One of two side plates of a robot's upper arm, carrying two worm-driven joints. 25 a year.
- Datum: shoulder axis at (0, 0), inner face. The elbow axis is at (546, 18).
- Bearing flanges: 47 mm spigots on both axes, six M3 on a 56 mm circle.
- Worm wheels inside: 96 mm across at the shoulder, 66 mm at the elbow.
- Worm blocks reach y = 82 (shoulder) and y = 85 (elbow). Their 6 mm dowels stand out 3 mm, at (±43, 45), (503, 48) and (589, 48) when in mesh. The blocks arrive 6 mm further toward +y.
- M5 countersunk screws from outside hold the blocks at (±43, 17), (±43, 63), (503, 20), (503, 66), (589, 20) and (589, 66), and the motor brackets at (92, 48), (92, 66), (454, 51) and (454, 69).
- Three cross walls join the plates, by M3 countersunk screws from outside: at x = -55 (y = 65, 12, -34), x = 48 (y = -14, -34) and x = 602 (y = 66, 0).
- A read head for each joint's angle stands on the inner face, on two M3: at (±7, -27.5), and at (539, -9.5) and (553, -9.5).
- Covers close front and rear on gaskets. M3 rows: front from x = -54 to 601.5; rear from x = 60 to 601.5; round the shoulder from x = -54 to 48.
- Load: 240 N m peak at the shoulder.
- Outdoors, hosed down, IP67.

Both gear centres depend on this plate, so bores, pockets and dowel seats are milled in one set-up from inside. The blank is laser-cut 6061-T6.

The thickness is 6 mm, because an M3 thread in the edge then keeps 1.5 mm on each side. Strength needs less: even if this plate took all 240 N m alone, bending at the pockets stays near 40 MPa. Three pockets, 3 mm deep with 6 mm ribs between them, save 0.23 kg.

The front edge lies at y = 86, just clear of the blocks. The rear edge is at -20.5, and drops to -48.5 only round the large shoulder wheel. A small round relief at that step lets the cutter finish the sealing edge.

The dowel seats are slots, 3.3 mm deep and 6 mm longer than the dowel. Each worm drops in clear of its wheel, then slides into mesh.

The part in CadQuery (millimetres):

```python
"""Left upper arm plate."""

import cadquery as cq

COVER_GASKET_T = 1.5
SQUEEZE = 0.2
COVER_GAP = COVER_GASKET_T * (1 - SQUEEZE)


class LARGE:
    module, worm = 2.5, 30
    block_x, block_t, block_screws, block_dowel, dowel_y = 36, 14, (3, -43), (6, 10), -15
    face, bracket_t, bracket_screws, screw = 97, 10, (6, -12), 5
    spigot, cap_pcd, ring = 47, 56, 46


SHOULDER_TEETH = 36
ELBOW_TEETH = 24
RING_GAP = 0.5
DOWEL_SEAT = 3.3
PLATE_T, COVER_T, WALL_T, POCKET = 6, 1.5, 8, 3
UPPER_ENDS, UPPER_FRONT, UPPER_REAR, UPPER_BULGE, UPPER_STEP, UPPER_CROWN = (-59, 606), 86, -20.5, -48.5, 52, 6
ELBOW = (546, 18)
UPPER_PITCH = 28.5
FRONT_ROW = [-54 + UPPER_PITCH * k for k in range(24)]
REAR_ROW, BULGE_ROW = FRONT_ROW[4:], [-54 + 25.5 * k for k in range(5)]
FOOT_WALL_SCREWS = (65, 12, -34)
HEAD_WALL_SCREWS = (66, 0)
STEP_WALL_SCREWS = (-14, -34)
READ_HEAD = (22, 8, 16)
READ_SCREWS = [(-7, 0), (7, 0)]
PITCH = {2: 0.4, 2.5: 0.45, 3: 0.5, 4: 0.7, 5: 0.8, 6: 1, 8: 1.25, 10: 1.5, 12: 1.75}
CLEAR = {2: 2.4, 2.5: 2.9, 3: 3.4, 4: 4.5, 5: 5.5, 6: 6.6, 8: 9, 10: 11}
LEAD_IN = 0.5


def tap(plate, plane, spots, m, grip):
    """Blind threads for screws that go in by grip, with room for the tap and the drill's point."""
    thread, core = grip + 1.6 * PITCH[m], m - PITCH[m]
    end = thread + 1.6 * PITCH[m]
    tool = (
        cq.Workplane("XZ")
        .polyline([(0, 0), (m / 2, 0), (m / 2, -thread), (core / 2, -thread), (core / 2, -end), (0, -end - 0.3 * core)])
        .close()
        .revolve(360, (0, 0, 0), (0, 1, 0))
        .val()
    )
    return plate.copyWorkplane(cq.Workplane(plane)).pushPoints(spots).cutEach(lambda loc: tool.moved(loc), True)


def centres(drive, teeth):
    return drive.module * teeth / 2 + drive.worm / 2


def drive_screws(drive, teeth):
    """Where the screws of both blocks and the bracket pass through a side plate, in the drive's frame."""
    y = centres(drive, teeth)
    return [(s * (drive.block_x + drive.block_t / 2), y + h) for s in (1, -1) for h in drive.block_screws] + [(drive.face - drive.bracket_t / 2, y + h) for h in drive.bracket_screws]


def mesh_travel(drive):
    """How far the worm is drawn off to clear the rim of its wheel."""
    return 2.4 * drive.module


def block_dowels(drive, teeth, off=0):
    """Where the blocks' dowels stand in the drive's frame, with the worm so far off its mesh."""
    return [(s * (drive.block_x + drive.block_t / 2), centres(drive, teeth) + drive.dowel_y + off) for s in (1, -1)]


def dowel_slots(drive, teeth, at):
    """In them the dowels slide until the worm meshes."""
    width = drive.block_dowel[0] + 0.02
    return (
        cq.Workplane("XY", origin=(at[0], at[1], 0))
        .pushPoints(block_dowels(drive, teeth, mesh_travel(drive) / 2))
        .slot2D(mesh_travel(drive) + width, width, 90)
        .extrude(DOWEL_SEAT)
    )


def drive_holes(plate, drive, teeth, at=(0, 0), turn=1):
    """All that a joint needs in a side plate; turn says which way the drive's X runs."""
    read_y = -drive.ring / 2 - RING_GAP - READ_HEAD[1] / 2
    return (
        plate.cut(dowel_slots(drive, teeth, at))
        .faces(">Z")
        .workplane(origin=(at[0], at[1], PLATE_T))
        .pushPoints([(x * turn, y) for x, y in drive_screws(drive, teeth)])
        .cskHole(CLEAR[drive.screw], 2.24 * drive.screw, 90)
        .pushPoints([(0, 0)])
        .cskHole(drive.spigot, drive.spigot + 2 * LEAD_IN, 90)
        .polarArray(drive.cap_pcd / 2, 0, 360, 6)
        .hole(3)
        .pushPoints([(x, y + read_y) for x, y in READ_SCREWS])
        .hole(3)
    )


COVER_SCREW = 8
COVER_GRIP = COVER_SCREW - COVER_T - COVER_GAP


def cover_threads(plate, row, y, way):
    """Threads for a row of cover screws in a side plate's edge."""
    edge = cq.Plane(origin=(0, y, PLATE_T / 2), xDir=(1, 0, 0), normal=(0, way, 0))
    return tap(plate, edge, [(x, 0) for x in row], 3, COVER_GRIP)


def lighten(plate, x0, x1, y0, y1, count):
    """Pockets in a side plate's inner face, with ribs between them."""
    pitch = (x1 - x0 + 6) / count
    pockets = (
        cq.Workplane("XY")
        .pushPoints([(x0 - 3 + pitch * (k + 0.5), (y0 + y1) / 2) for k in range(count)])
        .rect(pitch - 6, y1 - y0)
        .extrude(POCKET)
        .edges("|Z")
        .fillet(9)
    )
    return plate.cut(pockets)


UPPER_WALL_SCREWS = [(UPPER_ENDS[0] + WALL_T / 2, y) for y in FOOT_WALL_SCREWS] + [(UPPER_ENDS[1] - WALL_T / 2, y) for y in HEAD_WALL_SCREWS] + [(UPPER_STEP - WALL_T / 2, y) for y in STEP_WALL_SCREWS]

foot, head = UPPER_ENDS
plate = (
    cq.Workplane("XY")
    .moveTo(foot, UPPER_FRONT)
    .lineTo(foot, UPPER_BULGE)
    .lineTo(UPPER_STEP, UPPER_BULGE)
    .lineTo(UPPER_STEP, UPPER_REAR)
    .lineTo(head, UPPER_REAR)
    .threePointArc((head + UPPER_CROWN, (UPPER_REAR + UPPER_FRONT) / 2), (head, UPPER_FRONT))
    .close()
    .extrude(PLATE_T)
)
# lets the cutter finish the sealing edge up to the step
plate = plate.cut(cq.Workplane("XY").center(UPPER_STEP, UPPER_REAR - 2).circle(2).extrude(PLATE_T))
plate = lighten(plate, 108, ELBOW[0] - 108, UPPER_REAR + 9, UPPER_FRONT - 9, 3)
plate = drive_holes(plate, LARGE, SHOULDER_TEETH)
plate = drive_holes(plate, LARGE, ELBOW_TEETH, ELBOW, -1)
# for ISO 10642 heads
plate = (
    plate.faces(">Z")
    .workplane(origin=(0, 0, PLATE_T))
    .pushPoints(UPPER_WALL_SCREWS)
    .cskHole(CLEAR[3], 2.24 * 3, 90)
)
plate = cover_threads(plate, FRONT_ROW, UPPER_FRONT, 1)
plate = cover_threads(plate, REAR_ROW, UPPER_REAR, -1)
plate = cover_threads(plate, BULGE_ROW, UPPER_BULGE, -1)

result = plate
```
